We need the removable end wall of a flush distribution box. The installer draws it forward, lays in cables that already hang in the wall, and pushes it back.

From the middle of the box at the wall's face (y toward this end, z outward):
- opening 253 wide, box 285 wide inside it, sill at z −78 with two lips on it, 3 high, that form a groove 2.2 wide at y 215
- seats at z −16 for two 3.9 screws at (±152, 196.5)
- two 10 mm sockets, 40 deep, at (±152, 209)
- the box's rim, 470 x 360 x 2, and its collar, 325 x 435 inside, are interrupted here and must be completed.

A door frame is fixed to this part at (±152, 209) by 3.9 x 25 thread-forming screws. Its lugs are 2.5 thick and stand 0 to 8 mm off, depending on plaster.

Entries to IEC 60423: one 40, two 25, six 20, opened on site. Terminals behind block everything above z −47. Make 60,000 a year.

One moulding in ABS V0 has to be wall, missing piece of rim and anchor for the door frame.

The wall is 2.6 thick at the top and tapers into the groove. Tubes 9.5 across and 30 long enter the sockets and guide the plate. Each has a 3.1 pilot for 13 mm, then opens to 6, so the long screw grips at any plaster thickness and its tip runs free when there is none.

The nine entries stand in a row with 4 mm of land between them. Each hangs on a 0.3 film in a groove 1 mm wide, formed by one slide from outside. Ribs 6.7 high on the lands stiffen the wall, so a blow should break the film first; that needs testing.

The circles of all entries start at z −73.5, just above the groove. The 20 and 25 mm ones then open fully below the terminals. The 40 mm one reaches z −33.5, so about 70% of its circle is clear.

The plate has to pass over laid-in cables, so each entry is open at the foot once it is broken out. A closed ring groove would leave 4 mm of wall below the entry, and the cable's end would have to be threaded through. Instead, two straight legs, 1 mm wide on the same 0.3 film, run from the entry's widest points down to the plate's foot, and the strip below breaks out with the disc. This is done with the plate drawn forward, as the lips on the sill hold the strip when it is home. The lands are then free at the foot, so the test of the blow must show that they survive it.

A notched shelf in front parts the wires.

The part in build123d (millimetres):

```python
"""Entry plate."""

from math import radians, tan
from build123d import *

WALL = 2
THIN = 1.6
RIB = 1.2
DRAFT, FINE_DRAFT, PLAY = 1, 0.5, 0.25
SCORE = 1
PILOT_D = 3.1
PILOT_DEPTH = 13
CLEAR_D = 4.4
RIM_H = 470
CORNER_R = 3
MOUTH_W, MOUTH_H, LEDGE_Z = 325, 435, -16  # inside the collar
END_W = 292
SILL_Z = -78
ENTRY_W = 253
SLOT_L = 15
SLOT_W = 4
SLOT_Y = 224.5
END_SLOT_PITCH = 80
EAR_X = 152
EAR_Y = 209
PLATE_SCREW_Y = 196.5
COLUMN_D = 14
CHEEK_Y = 225
PLATE_Y, PLATE_T, EAR_W, TUBE_L, TUBE_BORE = 215, 2.6, 11, 30, 6
SHELF_Y, SHELF_W, SHELF_H, NOTCH_W, NOTCH_H = 204, 270, 12, 4, 7
NOTCHES, NOTCH_PITCH = 10, 28
CONDUITS = ((0, 40), (37, 25), (64, 20), (88.5, 20), (113, 20))  # from the middle outward: place, size to IEC 60423
CONDUIT_FOOT_Z, FILM, LAND, PLATE_RIB_H = -73.5, 0.3, 4, 8
EAR_Z = LEDGE_Z + WALL
PLATE_BACK = Plane((0, PLATE_Y - PLATE_T / 2, LEDGE_Z), (-1, 0, 0), (0, 1, tan(radians(FINE_DRAFT))))
CUT = Mode.SUBTRACT


def two(x, y=0):
    return [(-x, y), (x, y)]


def row(count, pitch, y):
    return [(pitch * (i - (count - 1) / 2), y) for i in range(count)]


def pad(w, h, z0, z1, at=((0, 0),), r=0, mode=Mode.ADD, draft=DRAFT):
    """Blocks, w x h at z0, that narrow by the draft toward z1."""
    with BuildSketch(*[Plane((x, y, z0), (1, 0, 0), (0, 0, z1 - z0)) for x, y in at]) as base:
        RectangleRounded(w, h, r) if r else Rectangle(w, h)
    extrude(base.sketch, abs(z1 - z0), taper=draft, mode=mode)


def peg(d, z0, z1, at, mode=Mode.ADD, draft=FINE_DRAFT):
    """Round bosses or cored holes, d across at z0, that narrow toward z1."""
    with BuildSketch(*[Plane((x, y, z0), (1, 0, 0), (0, 0, z1 - z0)) for x, y in at]) as base:
        Circle(d / 2)
    extrude(base.sketch, abs(z1 - z0), taper=draft, mode=mode)


width, ledge_y, gusset = ENTRY_W - 2 * PLAY, MOUTH_H / 2 - 1, CHEEK_Y - MOUTH_H / 2
with BuildPart() as plate:
    # Its length of rim and collar, with a gusset at each end
    pad(width, RIM_H - 2 * PLATE_Y, WALL, 0, [(0, PLATE_Y)])
    pad(width, MOUTH_H + 2 * WALL - 2 * PLATE_Y, WALL, LEDGE_Z, [(0, PLATE_Y)])
    pad(WALL, gusset, WALL, LEDGE_Z, two((width - WALL) / 2, CHEEK_Y - gusset / 2))
    pad(MOUTH_W, MOUTH_H, WALL, EAR_Z, mode=CUT)
    pad(SLOT_L, SLOT_W, WALL, 0, row(3, END_SLOT_PITCH, SLOT_Y), RIB, CUT, draft=0)
    pad(2 * WALL, RIM_H + 2 * WALL, WALL, THIN, two(width / 2), mode=CUT)
    # Ledge, ears, guide tubes and wall
    near, far = SHELF_Y - WALL / 2, PLATE_SCREW_Y - EAR_W / 2
    pad(2 * EAR_X, ledge_y - near, EAR_Z, LEDGE_Z, [(0, (ledge_y + near) / 2)], draft=0)
    pad(EAR_W, ledge_y - far, EAR_Z, LEDGE_Z, two(EAR_X, (ledge_y + far) / 2), CORNER_R, draft=0)
    peg(COLUMN_D - 2 * (WALL + PLAY), LEDGE_Z, LEDGE_Z - TUBE_L, two(EAR_X, EAR_Y))
    peg(PILOT_D, EAR_Z, EAR_Z - PILOT_DEPTH, two(EAR_X, EAR_Y), CUT)
    peg(TUBE_BORE, LEDGE_Z - TUBE_L, EAR_Z - PILOT_DEPTH, two(EAR_X, EAR_Y), CUT)
    peg(CLEAR_D, EAR_Z, LEDGE_Z, two(EAR_X, PLATE_SCREW_Y), CUT)
    pad(END_W - 4 * WALL, PLATE_T, LEDGE_Z, SILL_Z + PLAY, [(0, PLATE_Y)], draft=FINE_DRAFT)
    # Shelf that parts the wires; its notches narrow toward the root
    pad(SHELF_W, WALL, EAR_Z, EAR_Z + SHELF_H, [(0, SHELF_Y)])
    notches = row(NOTCHES, NOTCH_PITCH, SHELF_Y)
    pad(NOTCH_W, 3 * WALL, EAR_Z + SHELF_H, EAR_Z + SHELF_H - NOTCH_H, notches, mode=CUT, draft=5)
    # Conduit knockouts open behind the terminal holder; each hangs on a film, with a rib on either side.
    # Their grooves run out at the plate's foot, so that it passes over laid-in cables
    lands = [p for x, d in CONDUITS for p in two(x + (d + LAND) / 2 + PLAY, PLATE_Y - PLATE_RIB_H / 2)]
    pad(WALL, PLATE_RIB_H, LEDGE_Z, CONDUIT_FOOT_Z - SCORE, lands, draft=FINE_DRAFT)
    with BuildSketch(PLATE_BACK.offset(FILM)):
        for x, d in CONDUITS:
            with Locations(two(x, CONDUIT_FOOT_Z - LEDGE_Z)):
                SlotCenterToCenter(d, d + 2 * PLAY, 90)  # its lower end falls below the plate
                SlotCenterToCenter(d, d + 2 * (PLAY - SCORE), 90, mode=CUT)
    extrude(amount=PLATE_T, mode=CUT)

result = plate.part
```
